Heights in mm above the top face of a plastic valve tip, valve shut. This part lifts the tip by 0.6 on compressed air.
- Bores: 7 from 7.3 to 12.1; a 12 wide air gallery from 13.5 to 17.6; 19 above that. Both bores need sliding seals.
- A circlip's underside at 22.1 ends the lift. The floor at 17.6 must not be touched.
- Tip: 6.8 across, blind M3 hole, thread 5.25 deep, core 6. It must seat on a hard face.
- A rubber ring's bead, 1.75 high and 4.2 to 6.6 across, lies on the tip and must be squeezed to 1.4.
- On top: a washer, bore 4.3, under a spring of 5.6 inside diameter that pushes with 59.5 N at full lift.
- Air is 4 to 6 bar. Seal friction is about 15 N, the rubber 2 N.
- It must be held from above while the tip is screwed on.
- 2,000 a year.

At 4 bar the two bores give π/4 × (19² − 7²) × 0.4 = 98 N against 76.5 N, so a plain stepped piston is enough. It is turned from stainless 303 in one piece, with disc, rod and boss in one chucking.

The disc is 18.9 mm across and the rod 6.9 mm. Grooves of 16.35 and 3.9 mm take 16 × 1.5 and 4 × 1.75 O-rings at 11 to 12 percent squeeze, which keeps the drag low. The disc lies from 18 to 21.5, which leaves 0.4 mm over the floor and 0.6 mm under the circlip.

At the lower end a boss 4 mm across and 1.4 mm high seats the tip and fixes the bead's squeeze. The rod's full end face covers the bead. Below the boss is an M3 stub, 5.2 mm long with its 0.7 mm pilot, and with a relief so that the thread runs out cleanly. The 4 mm stem on top keeps washer and spring in place and has a screwdriver slot.

CAD program (CadQuery, mm):

```python
"""Piston. Z points up; the brief's zero, the top face of the plastic tip, lies at Z = 20."""

import cadquery as cq

EDGE = 0.3  # broken edges
PLAY = 0.1  # off the shaft of a running fit
M3 = 3
HEAD_H = 15
RIM_H = 4
SPIGOT_H = 1
GLAND_H = 1.4
BOSS_D = 4
GLAND_Z = HEAD_H + RIM_H + SPIGOT_H  # the boss's end face, on which the plastic tip seats
ROOF_Z = GLAND_Z + GLAND_H  # the rod's end face, which bears on the rubber ring's bead
BORE_D, ROD_BORE_D = 19, 7
DISC_Z = 38
DISC_H = 3.5
DISC_TOP = DISC_Z + DISC_H
SHOULDER_D, SHOULDER_Z = 10, 36
ROD_ROUND = 0.2  # on the rod's end face, which clamps and backs the rubber ring
TIP_L, TIP_NECK_D, TIP_NECK_L, PILOT_L = 4.5, 2.3, 1.1, 0.7  # the thread runs right out into its neck
STEM_D, STEM_H, SLOT_W, SLOT_H = 4, 6, 0.8, 1.2
PISTON_GROOVE = (16.35, 2)
PISTON_RING_Z = DISC_Z + DISC_H / 2
ROD_GROOVE = (3.9, 2.5)
ROD_RING_Z = 30.3


def groove(z, size, outer):
    """O-ring groove round a shaft."""
    return (
        cq.Workplane("XY", origin=(0, 0, z))
        .circle(outer / 2)
        .circle(size[0] / 2)
        .extrude(size[1] / 2, both=True)
    )


disc, rod, boss, stem = (BORE_D - PLAY) / 2, (ROD_BORE_D - PLAY) / 2, BOSS_D / 2, STEM_D / 2
core, tip, neck, top = TIP_NECK_D / 2, GLAND_Z - TIP_L, GLAND_Z - TIP_NECK_L, DISC_TOP + STEM_H

piston = (
    cq.Workplane("XZ")
    .moveTo(0, tip - PILOT_L)
    # threaded tip
    .lineTo(core - EDGE, tip - PILOT_L)
    .lineTo(core, tip - PILOT_L + EDGE)
    .lineTo(core, tip)
    .lineTo(M3 / 2, tip + M3 / 2 - core)
    .lineTo(M3 / 2, neck)
    .lineTo(core, neck)
    .lineTo(core, GLAND_Z)
    # boss and rod
    .lineTo(boss, GLAND_Z)
    .lineTo(boss, ROOF_Z)
    .lineTo(rod - ROD_ROUND, ROOF_Z)
    .tangentArcPoint((rod, ROOF_Z + ROD_ROUND), relative=False)
    .lineTo(rod, SHOULDER_Z)
    # shoulder and disc
    .lineTo(SHOULDER_D / 2 - EDGE, SHOULDER_Z)
    .lineTo(SHOULDER_D / 2, SHOULDER_Z + EDGE)
    .lineTo(SHOULDER_D / 2, DISC_Z)
    .lineTo(disc - EDGE / 2, DISC_Z)
    .lineTo(disc, DISC_Z + EDGE / 2)
    .lineTo(disc, DISC_TOP - EDGE / 2)
    .lineTo(disc - EDGE / 2, DISC_TOP)
    # stem
    .lineTo(stem, DISC_TOP)
    .lineTo(stem, top - EDGE)
    .lineTo(stem - EDGE, top)
    .lineTo(0, top)
    .close()
    .revolve(360, (0, 0, 0), (0, 1, 0))
)

slot = cq.Workplane("XY", origin=(0, 0, top - SLOT_H)).box(
    2 * STEM_D, SLOT_W, SLOT_H, centered=(True, True, False)
)

result = (
    piston
    .cut(groove(PISTON_RING_Z, PISTON_GROOVE, BORE_D))
    .cut(groove(ROD_RING_Z, ROD_GROOVE, ROD_BORE_D))
    .cut(slot)
)
```
